- Side wall of a sealed housing; it carries one end of a lifting shaft and a connector panel.
- Datum: the shaft's axis on the wall's outer face. y toward the rear, z up.
- Housing: a folded tub closes front, floor and rear, from y = -520 to 170 and z = -162 to 95. Its lower corners have 5 mm outer radius.
- Bearing flange: fits a steel ring of 94 bore behind the wall. Six M8 screws on a 116 circle, the first toward +y.
- Cylinder beam: 60 square, meets the inner face at y = -488, z = -71.
- Connector panel: 260 x 116, gasketed, on six M5 studs welded to the outer face, centred at y = -375, z = 30. Its fittings reach 108 mm lengthwise and 38.3 mm in height from that centre, the latter where a socket's nut stops with a corner up or down.
- Force: 4.6 kN between beam and bearing.
- IP67. 40 a year.

Everything that meets this wall lies in one plane, so it stays a flat laser-cut plate and the folded tub does the rest. It is 690 x 257, with 5 mm lower corners to match the tub for a continuous weld.

The plate is 4 mm thick, so that ring, beam and tub can be welded to it without much warping. The pull of 4.6 kN passes the panel's window mainly through the strip below it: 152 x 4 mm, about 8 N/mm² on average.

The window is 220 x 80. It clears the fittings by 2 mm lengthwise and 1.7 mm in height, and leaves 20 mm for the gasket at each end and 18 mm above and below. With 20 mm all round it would be only 76 high, and a socket's nut with a corner up or down would reach 0.3 mm past its edge. The nuts pass through the gasket too, so its designer is asked for the same opening of 220 x 80. The shaft hole is 98 mm, wider than the ring's bore, so the turned ring locates the flange and not a laser-cut edge. Six 9 mm holes pass the screws. The outer edges are broken by 0.3 mm.

The part in CadQuery (millimetres):

```python
"""Left wall. x runs toward the rear and y up, with the shaft's axis at x = 280, y = 557 and the outer face on z = 0."""

import cadquery as cq

FRAME_BOX = (50, 50, 2)
CLEAR = {3: 3.2, 5: 5.5, 6: 6.6, 8: 9, 10: 11, 12: 13}  # clearance holes by thread
EDGE_BREAK = 0.3  # brushed onto cut edges that hands meet, on pieces too large to tumble
DECK_Z = 345
HOUSING_Y = 105
HOUSING = (460, 690, 257)
HOUSING_Z = DECK_Z + FRAME_BOX[1]
SIDE_T, TUB_T, TUB_R = 4, 2, 3
PANEL_AT = (-95, 587)
PANEL = (260, 116, 3)
PANEL_LAP = (20, 18)  # at the window's ends, and above and below it, where the sockets' nuts need room
SHAFT_Y = 280
SHAFT_Z = 557
FLANGE_PCD = 116
FLANGE_SCREWS = 6
WALL_HOLE = 98


def plate(length, width, thickness, corner=3):
    """A flat plate on z = 0."""
    return (
        cq.Workplane("XY")
        .box(length, width, thickness, centered=(True, True, False))
        .edges("|Z")
        .fillet(corner)
    )


PANEL_WINDOW = (PANEL[0] - 2 * PANEL_LAP[0], PANEL[1] - 2 * PANEL_LAP[1])


def make_right_wall(edge=EDGE_BREAK):
    """The wall before the panel's window is cut."""
    wall = (
        cq.Workplane("XY", origin=(HOUSING_Y, HOUSING_Z, 0))
        .box(*HOUSING[1:], SIDE_T, centered=(True, False, False))
        .edges("|Z")
        .edges("<Y")
        .fillet(TUB_R + TUB_T)
    )
    if edge:
        wall = wall.faces("<Z or >Z").edges().chamfer(edge)
    return (
        wall.faces(">Z")
        .workplane(origin=(SHAFT_Y, SHAFT_Z, 0))
        .hole(WALL_HOLE)
        .polarArray(FLANGE_PCD / 2, 0, 360, FLANGE_SCREWS)
        .hole(CLEAR[8])
    )


window = plate(*PANEL_WINDOW, SIDE_T).translate((*PANEL_AT, 0))

result = make_right_wall().cut(window)
```
